- Job: closes the back of a 430 mm cube-shaped vacuum test box and carries its pump, gas and gauge connections.
- Datum: middle of the cube's rear face, seen from behind, x right, y up.
- Neighbours, all 304 stainless: door wall's inner face at x = 207, floor's at y = -207, roof's at y = 205. The port wall stands against the rear wall's inner face, its outer side at x = -215.
- Passing through, vacuum-tight, ending flush inside: 20 mm tubes at (-52, -145) and (60, 150); 28 mm spigots at (-140, 150) and (-140, -180); a 16 mm pipe at (150, 148.3).
- Outside: a 35 x 3 mm square tube, 414 mm long, lies across the middle at y = 0; an earth stud stands at (160, -180).
- Load: full vacuum, 0.101 MPa. The pump hose pulls 50 N sideways, 109 mm out.
- 5 to 60 °C; inside wiped with alcohol.
- 40 a year.

Air pushes on this wall with 0.101 × 414 × 412 = 17 kN, and five connections must pass through it without a leak. I cut it by laser from 8 mm 304 plate: it welds to its 304 neighbours, needs no paint inside against alcohol, and 40 a year pay for no die.

Taken as clamped and without holes, 8 mm sees 0.308 × 0.101 × 414² / 8² = 83 MPa. The holes raise that locally, so the wall relies on the square tube across its middle, which roughly halves the span.

The plate is 422 x 412 mm. Its three edges that butt on door wall, floor and roof are bevelled 6 mm at 45° on the inside, leaving a 2 mm root. The seam is filled from the vacuum side and leaves no crevice there. The fourth edge forms the cube's corner and is rounded 4 mm outside.

The holes are 20.4, 28.4 and 16.4 mm, 0.4 mm over their tubes and spigots, so that these slip in for welding.

The part in OpenSCAD (millimetres):

```openscad
// Rear wall.

$fn = 96;
eps = 0.01;

CUBE = 430;
EDGE_R = 4;
WALL = 8;
WINDOW_WALL = 10;
ROOT_FACE = 2;  // an edge that butts on another plate is bevelled 45 degrees inside, down to this
OUT = CUBE / 2;
IN = OUT - WALL;
WINDOW_IN = OUT - WINDOW_WALL;
REAR_PLATE = [-OUT, -IN, IN, WINDOW_IN];  // left, bottom, right, top
WELD_PLAY = 0.4;  // of a spigot in its hole
TUBE = 35;
MID = TUBE + CUBE / 2;
KF_TUBE = 20;
PUMP_PORT = [-52, -145];
GAS_PORT = [-140, -180];
VENT_PORT = [-140, 150];
RELIEF_PORT = [60, 150];
BOSS_SPIGOT = 28;
GAUGE_X = -150;
GAUGE_Z = 518;
GAUGE_STEM = 42;
GAUGE_STUD = 11;
GAUGE_RING_T = 3.2;
SOCKET_DEPTH = 13;
SOCKET_L = 30;
TAIL_LIP = 1.5;
SOCKET_Z = GAUGE_Z - GAUGE_STEM - GAUGE_STUD - GAUGE_RING_T + SOCKET_DEPTH;
PIPE_D = 16;
PIPE_RISE = 48;
GAUGE_PORT = [-GAUGE_X, SOCKET_Z - SOCKET_L + TAIL_LIP - PIPE_RISE - MID];
PORT_HOLE = KF_TUBE + WELD_PLAY;
BOSS_HOLE = BOSS_SPIGOT + WELD_PLAY;
PIPE_HOLE = PIPE_D + WELD_PLAY;
REAR_HOLES = [
    [PORT_HOLE, [PUMP_PORT, RELIEF_PORT]],
    [BOSS_HOLE, [VENT_PORT, GAS_PORT]],
    [PIPE_HOLE, [GAUGE_PORT]]
];

// The left edge reaches the cube's edge and is rounded; the others are bevelled for welding.
module plate(outline, thickness = WALL) {
    left = outline[0];
    bottom = outline[1];
    right = outline[2];
    top = outline[3];
    bevel = thickness - ROOT_FACE;
    steps = $fn / 4;

    intersection() {
        // section across the width: rounded on the left, bevelled on the right
        rotate([90, 0, 0])
            linear_extrude(CUBE, center = true)
                polygon(concat(
                    [
                        [left, -thickness],
                        [right - bevel, -thickness],
                        [right, -ROOT_FACE],
                        [right, 0]
                    ],
                    [for (i = [0 : steps])
                        let (a = 90 + 90 * i / steps)
                        [left + EDGE_R + EDGE_R * cos(a), -EDGE_R + EDGE_R * sin(a)]]
                ));

        // section across the height: bevelled at both ends
        rotate([90, 0, 90])
            linear_extrude(CUBE + 2, center = true)
                polygon([
                    [bottom + bevel, -thickness],
                    [top - bevel, -thickness],
                    [top, -ROOT_FACE],
                    [top, 0],
                    [bottom, 0],
                    [bottom, -ROOT_FACE]
                ]);
    }
}

difference() {
    plate(REAR_PLATE);
    for (hole = REAR_HOLES, place = hole[1])
        translate([place[0], place[1], -WALL - eps])
            cylinder(d = hole[0], h = WALL + 2 * eps);
}
```
